Each belt drive in our pump has a stepper motor that must shift up and down to fit and tension its belt. Design the piece that carries the motor on its fixed mount. Origin at the motor's axis, y up.

- Motor: 42.3 mm square, 22 mm pilot 2 mm high, M3 threads on a 31 mm square.
- Mount: two flat legs, one each side of the motor, 45 mm apart and 3 mm thick, with upright 4.5 mm slots at x = ±29.5. With the motor at its running height, the centres of the slots' ends are at y = 4.5 and y = 11, and the legs stop at y = -3. Screws are M4 x 8 with 0.8 mm washers, and can be reached only from the motor's side.
- A fork sensor sits on the pulley side, on two M3 x 4 screws at x = 24, y = ±9, its ears 2 mm thick and reaching out to x = 27. The other drive has it at x = -24. Its lead needs tying down nearby.

Torque is 0.16 N m running and 0.36 N m at most. Inside a closed case; 1,000 a year.

Because the screws can be driven only from the motor's side, the threads must be in this piece, not in nuts behind it. A flat steel plate 3 mm thick does that. An M4 x 8 screw has 4.2 mm left after washer and leg, so it fills the whole thread.

The plate is 72 x 44 mm, which laps both legs by 13.5 mm and just covers the motor's height. It is laser-cut, tapped and zinc plated, with no bends.

A 22.5 mm hole clears the pilot, and four 3.4 mm holes take the motor's screws. The M4 threads are at x = ±29.5, y = 6. There, their screw tips miss the sensor's ears.

The sensor's M3 threads are repeated at x = -24, so one plate serves both drives. Likewise a 3.4 mm hole in each lower corner, at x = ±31, y = -17, takes a cable tie for the sensor's lead on whichever side it runs.

CAD program (CadQuery, mm):

```python
"""Motor plate."""

import cadquery as cq

MOTOR_PITCH = 31
MOTOR_PILOT = 22
MOUNT_T = 3
MOUNT_W = 72
MOTOR_PLATE_H = 44
SLIDE_X = 29.5
SLIDE_Z = 6
SENSOR_X = 24
SENSOR_PITCH = 18
TIE_X, TIE_Z, TIE_HOLE = 31, -17, 3.4


def motor_plate_blank():
    """With holes for the motor, and for the sensor lead's tie."""
    return (
        cq.Workplane("XY")
        .box(MOUNT_W, MOTOR_PLATE_H, MOUNT_T, centered=(True, True, False))
        .edges("|Z")
        .fillet(2)
        .faces(">Z")
        .workplane(origin=(0, 0, 0))
        .hole(MOTOR_PILOT + 0.5)
        .rarray(MOTOR_PITCH, MOTOR_PITCH, 2, 2)
        .hole(3.4)
        .pushPoints([(-TIE_X, TIE_Z), (TIE_X, TIE_Z)])
        .hole(TIE_HOLE)
    )


carrier = (
    motor_plate_blank()
    .faces(">Z")
    .workplane(origin=(0, 0, 0))
    .rarray(2 * SENSOR_X, SENSOR_PITCH, 2, 2)
    .hole(3)
    .pushPoints([(-SLIDE_X, SLIDE_Z), (SLIDE_X, SLIDE_Z)])
    .hole(4)
)

result = carrier
```
